This is the load-bearing frame of a kettle's handle: it arches over the lid and folds to either side.

Datum is the level pivot axis, at the kettle's centre. The two pivot ears have inner faces 61 mm either side of centre. Friction springs fill 0.75 mm between each ear and your part. At each end a 3.5 mm rivet shank is set tight in the part, against a 5 mm shoulder.

The lid's knob tops out 30 mm above the axis. Fingers need 35 mm over it, below a moulded grip that hangs 8.5 mm under the middle of your part. The whole handle stays within 115 mm of the axis. The grip is two shells shaped to your part, running over the top and down the rear so that the hand can follow as the kettle tips. Three M3 screws cross it 11, 47 and 118.5 mm from the grip's front end.

Lift: 60 N at the centre. Steam. 200,000 yearly.

One strip of 304, 11 x 1.5 mm, makes an inverted U with its outer faces 120.5 mm apart, which leaves the springs their 0.75 mm a side.

The top run starts 83 mm above the axis in front and slopes down 5 degrees to the rear. At the centre it is 78 mm up, enough for knob, fingers and grip. The front bend has a 13 mm radius. The rear one has 38 mm, so the grip can follow it in a smooth curve.

The grip starts 27.5 mm behind the front corner. At 60 N the front leg pulls 30 N, and 30 × 27.4 / 4.1 mm³ is 200 MPa at the grip's nose, just under a yield of about 205 MPa. Past the nose the shells share the bending. A level knock of some 24 N would begin to bend the front leg; I accept that.

The pivot holes are 3.6 mm, the screw holes 3.4 mm, and the ends are rounded. It is pierced, trimmed and bent in a progressive die, then polished.

The part in CadQuery (millimetres):

```python
"""Bail strap.

It is drawn with the pivot axis at z = 114.5, then moved: the finished part has its origin
at the grip's nose, midway through the strap's thickness, and x runs rearward along the sloping top.
"""

from math import cos, radians, tan
import cadquery as cq

PIVOT_Z = 114.5
SHANK_HOLE = 3.6
EAR_X = 62.5
EAR_T = 1.5
DISC_GAP = 0.75
STRAP_T, STRAP_WIDTH, STRAP_END, STRAP_CORNER = 1.5, 11, 6, 3
STRAP_X = EAR_X - EAR_T - DISC_GAP - STRAP_T / 2
STRAP_TOP, STRAP_SLOPE, FRONT_BEND, REAR_BEND = 197.5, 5, 13, 38
GRIP_NOSE = 27.5  # from the bail's front corner
GRIP_SCREWS, TAIL_SCREW = (11, 47), 118.5  # through the strap: two from below, and one from behind at the tail
GRIP_HOLE = 3.4
BAIL = (
    cq.Location((-STRAP_X, 0, STRAP_TOP))
    * cq.Location((0, 0, 0), (0, 1, 0), STRAP_SLOPE)
    * cq.Location((GRIP_NOSE, 0, 0))
)  # x runs along the strap's top


def corners(gap):
    """Corners (x, z) of the strap's line in the kettle, moved outward by the gap."""
    slope = radians(STRAP_SLOPE)
    x, end = STRAP_X + gap, PIVOT_Z - STRAP_END
    top = STRAP_TOP + gap / cos(slope)
    return [
        (-x, end),
        (-x, top + gap * tan(slope)),
        (x, top - (x + STRAP_X) * tan(slope)),
        (x, end),
    ]


def tail_height():
    """Height of the tail screw, measured along the strap from the grip's nose."""
    slope, turn = radians(STRAP_SLOPE), radians(90 - STRAP_SLOPE)
    to_corner = 2 * STRAP_X / cos(slope) - GRIP_NOSE
    saved = 2 * REAR_BEND * tan(turn / 2) - REAR_BEND * turn  # by the bend, against the sharp corner
    return STRAP_TOP - 2 * STRAP_X * tan(slope) - (TAIL_SCREW - to_corner + saved)


strap = (
    cq.Workplane("XZ")
    .polyline(corners(STRAP_T / 2) + corners(-STRAP_T / 2)[::-1])
    .close()
    .extrude(STRAP_WIDTH / 2, both=True)
)

# the bends, inside first
for gap in (-STRAP_T / 2, STRAP_T / 2):
    for (x, z), bend in zip(corners(gap)[1:3], (FRONT_BEND, REAR_BEND)):
        strap = (
            strap.edges("|Y")
            .edges(cq.selectors.NearestToPointSelector((x, 0, z)))
            .fillet(bend + gap)
        )

strap = strap.edges().filter(lambda e: e.Length() < 2 * STRAP_T).fillet(STRAP_CORNER)

# rivet holes through both legs, and the tail screw's hole through the rear one
pivots = (
    cq.Workplane("YZ", origin=(0, 0, PIVOT_Z))
    .circle(SHANK_HOLE / 2)
    .extrude(EAR_X, both=True)
)
rear_screw = (
    cq.Workplane("YZ", origin=(STRAP_X, 0, tail_height()))
    .circle(GRIP_HOLE / 2)
    .extrude(2, both=True)
)
strap = strap.cut(pivots).cut(rear_screw)

# from the kettle's frame to the grip's
strap = cq.Workplane(obj=strap.val().moved(BAIL.inverse))

front_screws = (
    cq.Workplane("XY")
    .pushPoints([(x, 0) for x in GRIP_SCREWS])
    .circle(GRIP_HOLE / 2)
    .extrude(2, both=True)
)

result = strap.cut(front_screws)
```
